Design the top closure of a hydraulic ram with a reservoir around its cylinder. All heights are from the shell's upper edge.

1. Cylinder: M58 x 1.5 outside thread, top end at +15. The cap must stop on that end.
2. Reservoir shell: 84 mm outside, 80 bore. The cap presses it down on its gasket and seals it with a 75 x 3 O-ring.
3. Rod: 39.9 mm, chromed, sliding. The cap guides it, seals it with a 39 x 3 O-ring and keeps dirt out with a 40 x 46 wiper.
4. A breather hole in the cylinder at -14 must stay open.
5. The piston may strike the cap from below with up to 22 kN.
6. Room above ends at +40.
7. It must come off with a spanner for resealing.

2,000 a year; oily, dusty workshops.

Everything here is round about one axis, so the cap is turned from free-cutting 11SMnPb30 bar. A 55 mm hexagon, 9 mm high, is milled on top for the spanner.

A threading tool can't finish the thread right up to the seat at +15, and a cap without room for the tool would jam before it met the cylinder's end. So a runout groove of 58.5 mm diameter runs from +11 to +15. That leaves 21 mm of thread, from -10 to +11, which is ample for 22 kN. The cap stops on the cylinder's end, so the squeeze on the shell's gasket is set by lengths and not by how hard someone tightens it.

A 79.6 mm spigot centres the shell. Its groove leaves 2.5 mm for the 3 mm O-ring, a squeeze of 17 percent. The spigot ends at -10, above the breather.

The 40 mm bore guides the rod with 0.1 mm of play. The O-ring's groove is below the wiper's, so dirt is scraped off before it reaches the seal. The cap ends at +35.

The part in OpenSCAD (millimetres):

```openscad
// Cap.

$fn = 96;
eps = 0.01;

CYLINDER_D = 58;
ROD_D = 40;
SHELL_D = 84;
SHELL_WALL = 2;
SHELL_TOP = 592;
CYLINDER_TOP = 607;
COLLAR_D = 70;
COLLAR_H = 26;
CAP_H = 35;
CAP_AF = 55;
SPIGOT = 10;
CAP_SEAT = CYLINDER_TOP - SHELL_TOP;
RUNOUT_D = CYLINDER_D + 0.5;  // room for the threading tool below the seat
RUNOUT_L = 4;

// What a grooving tool removes from the outside.
module groove(z, width, root) {
    translate([0, 0, z])
        difference() {
            cylinder(r = root, h = width);
            translate([0, 0, -eps])
                cylinder(d = root, h = width + 2 * eps);
        }
}

SHOULDER_R = 12;
SHOULDER_H = 12;
SPIGOT_D = SHELL_D - 2 * SHELL_WALL - 0.4;
CAP_GROOVES = [[-7, 4, 75], [19, 4, ROD_D + 4.8], [28, 4, ROD_D + 6]];  // z, width, root: shell O-ring, rod O-ring, wiper

// Points of the counterclockwise arc of radius r from p to q.
function arc(p, q, r, steps = 24) =
    let (
        d = q - p,
        c = (p + q) / 2 + [-d.y, d.x] / norm(d) * sqrt(r * r - d * d / 4),
        a = atan2(p.y - c.y, p.x - c.x),
        b = atan2(q.y - c.y, q.x - c.x)
    )
    [for (i = [0:steps]) let (t = a + (b - a) * i / steps) c + r * [cos(t), sin(t)]];

module body() {
    rotate_extrude()
        polygon(concat(
            [
                [0, -SPIGOT],
                [SPIGOT_D / 2 - 0.5, -SPIGOT],
                [SPIGOT_D / 2, 1.5 - SPIGOT],
                [SPIGOT_D / 2, 0],
                [SHELL_D / 2, 0]
            ],
            arc([SHELL_D / 2, 1], [COLLAR_D / 2, SHOULDER_H], SHOULDER_R),
            [
                [COLLAR_D / 2, COLLAR_H - 2],
                [COLLAR_D / 2 - 2, COLLAR_H],
                [0, COLLAR_H]
            ]
        ));
    translate([0, 0, COLLAR_H - eps])
        cylinder(d = CAP_AF / cos(30), h = CAP_H - COLLAR_H + eps, $fn = 6);
}

module bore() {
    translate([0, 0, -SPIGOT - eps])
        cylinder(d = ROD_D, h = SPIGOT + CAP_H + 2 * eps);
    translate([0, 0, CAP_SEAT - RUNOUT_L])
        cylinder(d = RUNOUT_D, h = RUNOUT_L);
    translate([0, 0, -SPIGOT - eps])
        cylinder(d = CYLINDER_D, h = SPIGOT + CAP_SEAT - RUNOUT_L + 2 * eps);
}

module cap() {
    difference() {
        body();
        bore();
        groove(CAP_GROOVES[0][0], CAP_GROOVES[0][1], CAP_GROOVES[0][2]);
        for (i = [1:len(CAP_GROOVES) - 1])
            translate([0, 0, CAP_GROOVES[i][0]])
                cylinder(d = CAP_GROOVES[i][2], h = CAP_GROOVES[i][1]);
    }
}

cap();
```
